Needed: the rigid centre of a 66 mm drive wheel for a small floor robot, 60,000 a year.

Measure from the wheel's middle plane, z outboard.

- Axle: steel hexagon, 5 mm across flats, from a shoulder at z = -5 to z = 3.2. From z = 3.8 it is 4 mm round, with a spring clip from about z = 4.2.
- Tyre: rubber, 16 mm wide, bore 57.6 mm before stretching. A groove 2 mm wide runs round the middle of the bore, 60 mm across at its bottom. Six keys, 5.8 mm wide, interrupt it at even spacing.
- The gearbox's bearing boss, 12.6 mm across, ends at z = -6.7; the gearbox's face lies at z = -12.7.
- Load: 8.6 N on the wheel, and 0.8 N m when it jams.
- Hair and grit lie on the floor; hair should not find its way easily to the bearing.
- The wheel must come off with the clip alone.

The tyre must not creep when the wheel jams. The 58 mm rim therefore has a rib 1 mm high that fills the tyre's groove, with six notches 6 mm wide for the keys. The rubber stretches over the rib and needs no glue.

I mould the hub in ABS, parted on that rib, so the parting line and the gate's scar disappear under the tyre. A 2 mm web in the middle plane joins rim and hub, and six ribs on its outer side stiffen it.

The rim reaches inboard to z = -8. It overlaps the end of the bearing boss by 1.3 mm and clears the gearbox's face by 4.7 mm. That alone doesn't keep hair from the bearing: the rim stands 21 mm outside the boss, hair passes the 4.7 mm gap easily, and 1.7 mm of axle turns bare between boss and hub. The web therefore has a collar on the inboard side, round the boss: bore 14 mm and wall 1.5 mm at its mouth, reaching to z = -11.7, which is 1 mm short of the gearbox's face. It covers the bare axle and the last 5 mm of the boss. Hair now has to enter by that 1 mm and then creep 5 mm along a gap of at most 0.7 mm round the boss.

The hexagonal hole is 9 mm long and covers the whole length of the axle's flats. It narrows outward and is snug at its far end, which centres the wheel. Whether the flats hold 0.8 N m repeatedly needs a stall test.

The part in build123d (millimetres):

```python
"""Wheel hub. Origin in the wheel's middle plane, z outboard."""

import math
from build123d import *

DRAFT, CORE_DRAFT = 0.7, 0.55  # degrees
WHEEL_W = 16
TRACK = 240
RIM_D = 58
SPOKES = 6
TYRE_KEY_W = 6
CASE_Y = 85
SHAFT_FLATS = 5
SHAFT_SHOULDER = 30
WHEEL_SEAT_Z = 39
WHEEL_Z = TRACK / 2 - CASE_Y
COLLAR_BORE, COLLAR_WALL = 14, 1.5  # at the mouth of the collar round the gearbox's bearing boss
COLLAR_Z = -11.7  # its mouth, 1 mm short of the gearbox's face
CUT = Mode.SUBTRACT


def lean(height, angle=DRAFT):
    """How far a drafted face moves over that height."""
    return abs(height) * math.tan(math.radians(angle))


def turned(points, mode=Mode.ADD):
    """A half section of (radius, height) points, revolved about z at each location."""
    with BuildPart() as feature:
        with BuildSketch(Plane.XZ):
            Polygon(*points, align=None)
        revolve(axis=Axis.Z)
    add(feature.part, mode=mode)


def prism(sketch, foot, end, mode=Mode.ADD, draft=DRAFT):
    """The sketch at height foot, narrowing by the draft toward height end."""
    with BuildPart() as feature:
        extrude(sketch, abs(end - foot), dir=(0, 0, 1), taper=draft)
        if end < foot:
            mirror(about=Plane.XY, mode=Mode.REPLACE)
    add(feature.part.moved(Location((0, 0, foot))), mode=mode)


def plate(sketch, z0, z1, mode=Mode.ADD):
    """The sketch between two heights, with square edges."""
    prism(sketch, min(z0, z1), max(z0, z1), mode, 0)


def oblong(size, at=(0, 0), r=0, grow=0):
    """Sketch of a rectangle, with round corners if r is given."""
    with BuildSketch() as sketch, Locations(at):
        if r:
            RectangleRounded(size[0] + 2 * grow, size[1] + 2 * grow, r + grow)
        else:
            Rectangle(size[0] + 2 * grow, size[1] + 2 * grow)
    return sketch.sketch


def hexagon(flats):
    with BuildSketch() as sketch:
        RegularPolygon(flats / 2, 6, major_radius=False)
    return sketch.sketch


rim, half, collar = RIM_D / 2, WHEEL_W / 2, COLLAR_BORE / 2
near, seat = SHAFT_SHOULDER - WHEEL_Z, WHEEL_SEAT_Z - WHEEL_Z
with BuildPart() as hub:
    turned([(0, near), (5.1, near), (5.2, -1),
            # the collar keeps hair from the bearing
            (collar - 0.15, -1), (collar, COLLAR_Z), (collar + COLLAR_WALL, COLLAR_Z), (collar + COLLAR_WALL + 0.15, -1),
            (rim - 1.9, -1), (rim - 1.75, -half), (rim - 0.1, -half), (rim, -1), (rim + 1, -0.8),
            (rim + 1, 0.8), (rim, 1),
            (rim - 0.1, half), (rim - 1.75, half), (rim - 1.9, 1), (5.1, 1), (5, seat), (0, seat)])
    with PolarLocations(rim / 2 + 1.5, SPOKES):
        prism(oblong((rim - 5.5, 1.4)), 0.5, seat - 0.3)
    with PolarLocations(rim + 1.1, SPOKES, 180 / SPOKES):  # notches that drive the tyre
        plate(oblong((2, TYRE_KEY_W)), -1, 1, CUT)
    prism(hexagon(SHAFT_FLATS + 2 * lean(seat - near, CORE_DRAFT)), near, seat, CUT, CORE_DRAFT)  # snug on the axle at its far end

result = hub.part
```
